An ROV's tether ends in an oil-filled box, where its cores are joined to the vehicle's cables. Design the box without its lid; we build eight a year.

Take the middle of its back as datum, y up. The back rests on two posts with M8 screws at x = ±62, y = ±136. At y = 100 a 32 mm tether spigot enters from behind; its tip reaches 14 mm in, and its sealing ring lies 7 to 10 mm in. A clear lid, 260 × 290 mm, closes the front with sixteen M6 screws and a 2 mm gasket.

Two M24 power sockets and one M14 fibre socket leave upward, reaching 12 mm in. Inside are a 100 × 36 mm terminal block, 33 mm high, held by two M4 screws 88 mm apart, and an earth stud. A second earth stud, outside, bonds the box to the vehicle's deck. Oil needs a feed, a drain and a bleed, all M14. The oil is at most 0.7 bar above the sea, which goes down to 3,000 m.

Because the oil balances the sea, the walls hold only 0.7 bar. Threads and seals set their thickness.

I mill the box from one block of 6061-T6. At eight a year that needs no mould, and there are no welded seams to leak. It is 260 × 290 × 90 mm outside.

The 14 mm floor matches the spigot's reach and gives its ring a full seat; a small chamfer at the back leads the ring in. The rim is 18 mm wide, enough for the sockets' 12 mm threads. The four M8 mounting holes also lie in the rim, where they are blind and cannot leak.

The 76 mm deep pocket leaves room over the terminal block to bend the cores. A rebate 1.6 mm deep squeezes the gasket by a fifth. At 0.7 bar, the lid pulls each of its sixteen screws with about 250 N.

The bleed is in the roof and the drain near the bottom, so that filling drives out the air. M5 threads take earth studs inside and outside.

The part in OpenSCAD (millimetres):

```openscad
// Termination box.

$fn = 96;
eps = 0.01;

SIDES = [-1, 1];

TETHER_POST_Y = 62;
RIM = 18;
SQUEEZED = 1.6;
REBATE = 4.5;
LID_TAP = 16;
POCKET_R = 14;
LARGE = [260, 290];
LID_SPANS = 4;  // between the screws along each side; the acrylic lids need theirs close
BOX_D = 90;
BOX_FLOOR = 14;
TERMINATION_Z = 655;
TETHER_Z = 755;
GRIP_D = 32;
TERMINATION_MOUNT = corners(TETHER_POST_Y, (LARGE[1] - RIM) / 2);
SOCKET_Z = 45;
POWER_XS = [-70, 0];
STRIP_SCREWS = [[-44, 0], [44, 0]];
FIBRE_X = 70;
EARTH_AT = [30, 70];
BOND_AT = [-LARGE[0] / 2, -60, 45];

// Rotations that point a hole along each axis
UP = [0, 0, 0];
DOWN = [180, 0, 0];
PLUS_X = [0, 90, 0];
MINUS_X = [0, -90, 0];
MINUS_Y = [90, 0, 0];

function corners(x, y) = [for (i = SIDES, j = SIDES) [i * x, j * y]];

function row(count, pitch) = [for (k = [0 : count - 1]) (k - (count - 1) / 2) * pitch];

function level(points, z) = [for (p = points) [p[0], p[1], z]];

function lid_screws(w, h, inset = RIM / 2) =
    let (x = w / 2 - inset, y = h / 2 - inset)
    concat(
        corners(x, y),
        [for (s = SIDES, v = row(LID_SPANS - 1, 2 * y / LID_SPANS)) [s * x, v]],
        [for (s = SIDES, u = row(LID_SPANS - 1, 2 * x / LID_SPANS)) [u, s * y]]
    );

module panel(w, h, r) {
    offset(r = r) square([w - 2 * r, h - 2 * r], center = true);
}

module holes(points, way, d, depth) {
    for (p = points)
        translate(p) rotate(way) translate([0, 0, -eps])
            cylinder(d = d, h = depth + eps);
}

// The compensator port, the fill and drain port at the bottom, and the bleed port in the roof; +y is up.
module oil_ports(size, floor_z, depth) {
    w = size[0];
    h = size[1];
    holes([[w / 2, 35, floor_z + 18]], MINUS_X, 14, RIM + eps);
    holes([[-w / 2, 40 - h / 2, floor_z + 18]], PLUS_X, 14, RIM + eps);
    holes([[35, h / 2, depth - 16]], MINUS_Y, 14, RIM + eps);
}

// A milled, oil-filled case with a rebate for its gasket and three ISO 9974-1 ports.
module case(size, depth, floor_z, mount) {
    w = size[0];
    h = size[1];
    difference() {
        linear_extrude(depth) panel(w, h, 10);
        translate([0, 0, floor_z])
            linear_extrude(depth) panel(w - 2 * RIM, h - 2 * RIM, POCKET_R);
        holes(level(lid_screws(w, h), depth), DOWN, 6, LID_TAP);
        translate([0, 0, depth - SQUEEZED])
            linear_extrude(SQUEEZED + eps)
                panel(w - 2 * (RIM - REBATE), h - 2 * (RIM - REBATE), POCKET_R + REBATE);
        oil_ports(size, floor_z, depth);
        holes(level(mount, 0), UP, 8, 22);
        holes(level(STRIP_SCREWS, floor_z), DOWN, 4, 10);
    }
}

difference() {
    case(LARGE, BOX_D, BOX_FLOOR, TERMINATION_MOUNT);

    // Tether grip, countersunk from the back
    translate([0, TETHER_Z - TERMINATION_Z, -eps]) {
        cylinder(d = GRIP_D, h = BOX_FLOOR + 2 * eps);
        cylinder(r1 = GRIP_D / 2 + 1 + eps, r2 = GRIP_D / 2, h = 1 + eps);
    }

    // Earth and bond screws
    holes(level([EARTH_AT], BOX_FLOOR), DOWN, 5, 11);
    holes([BOND_AT], PLUS_X, 5, 11);

    // Power and fibre sockets
    holes([for (x = POWER_XS) [x, LARGE[1] / 2, SOCKET_Z]], MINUS_Y, 24, RIM + eps);
    holes([[FIBRE_X, LARGE[1] / 2, SOCKET_Z]], MINUS_Y, 14, RIM + eps);
}
```
